The steel pawl in a door latch must not rattle or scrape between its neighbours. Please design a quiet covering for its hub, 180,000 a year.

Origin is the pin's axis. The pawl is 4 mm thick with an 8.15 mm bore on an 8 mm journal and a hub of 7.5 mm radius. An arm leaves the hub toward (-14.5, -19), narrowing to 5.6 mm radius there. A nose leaves it toward -x, between lines from (0, 7.5) to (-20, 4.8) and from (-4, -7) over (-10, -2.5) to (-20, -1.8), with a 3 mm round where nose and arm meet.

The pawl turns 22° between a steel plate and the pin's 10 mm shoulder, 5.9 mm apart, and needs 0.3 mm of play. The nose's end, 17.35 mm out, locks under 6.0 kN and must stay bare steel. Beyond 17 mm on the arm, a link passes 0.35 mm above the steel. Grease, -40 to 80 °C.

The gap leaves (5.9 - 4 - 0.3) / 2 = 0.8 mm on each face, so I use an even skin of 0.8 mm on both faces and round the edge. A loose washer would leave the edge bare and could wander, so the skin is injection moulded over the finished pawl and covers it on both sides. Its edge alone would not keep it there: it wraps just the side of the hub away from the nose and the arm, the steel widens toward the open side, and this elastomer does not bond to bare steel. The skin could slide off a loose pawl, and on the pin it could shift 0.5 mm, until its bore rubbed on the journal. So a 3 mm plug of the skin runs through the root of the arm at (-4.8, -6.3) and ties its two faces through the steel. I ask the pawl's designer for the 3 mm hole that it fills; this leaves 2.3 mm of steel to the bore and lies beside the nose's line of thrust. The material is a hard polyester elastomer: soft enough to quieten steel, firm enough to run against the plate.

The skin ends at a radius of 10.5 mm. That leaves the locking nose bare, and keeps the skin out from under the link, where 0.8 mm would not fit in the 0.35 mm gap. Where the nose and the arm pass through that circle, the skin is simply open.

Its own bore is 9 mm, so it stands back from the steel bore and, tied through that hole, never rubs on the journal. The 10 mm shoulder still overlaps it by 0.5 mm all round.

The part in CadQuery (millimetres):

```python
"""Pawl jacket."""

from math import acos, atan2, cos, degrees, dist, radians, sin
import cadquery as cq


def polar(r, angle, centre=(0, 0)):
    return centre[0] + r * cos(radians(angle)), centre[1] + r * sin(radians(angle))


fork_t = 4
skin = 0.8
pawl_at = (26.5, 38.5)
pawl_stud_at = (12, 19.5)
pawl_hub = 7.5
pin_d = 8
tie_at = (-4.8, -6.3)
tie_d = 3  # a plug through the root of the pawl's arm ties the two faces


def off(point, centre):
    return point[0] - centre[0], point[1] - centre[1]


def pawl_plan(plane, stock=0):
    """The pawl about its hub, grown by stock; the nose and the arm run on past the jacket's reach."""
    hub = pawl_hub + stock
    nose = (-20, 4.8)
    stud = off(pawl_stud_at, pawl_at)

    # the nose's back leaves the hub at a shallow corner
    back = 90 + degrees(atan2(pawl_hub - nose[1], -nose[0]))
    back_distance = pawl_hub * sin(radians(back)) + stock
    corner = back + degrees(acos(back_distance / hub))

    # the arm's edge is tangent to the hub and to the stud's boss
    edge = degrees(atan2(stud[1], stud[0]) + acos((pawl_hub - 5.6) / dist((0, 0), stud)))

    return (
        plane.moveTo(*polar(stock, back, nose))
        .lineTo(*polar(hub, corner))
        .threePointArc(polar(hub, (corner + edge) / 2), polar(hub, edge))
        .lineTo(*polar(5.6 + stock, edge, stud))
        .lineTo(-20, -20)
        .close()
    )


reach = pawl_hub + 3
height = fork_t + 2 * skin
base = cq.Workplane("XY", origin=(0, 0, -skin))

ring = base.circle(reach).circle((pin_d + 1) / 2).extrude(height)
tie = cq.Workplane("XY").center(*tie_at).circle(tie_d / 2).extrude(fork_t)
pawl = pawl_plan(cq.Workplane("XY")).extrude(fork_t).cut(tie)  # the skin fills its hole

result = pawl_plan(base, skin).extrude(height).intersect(ring).cut(pawl)
```
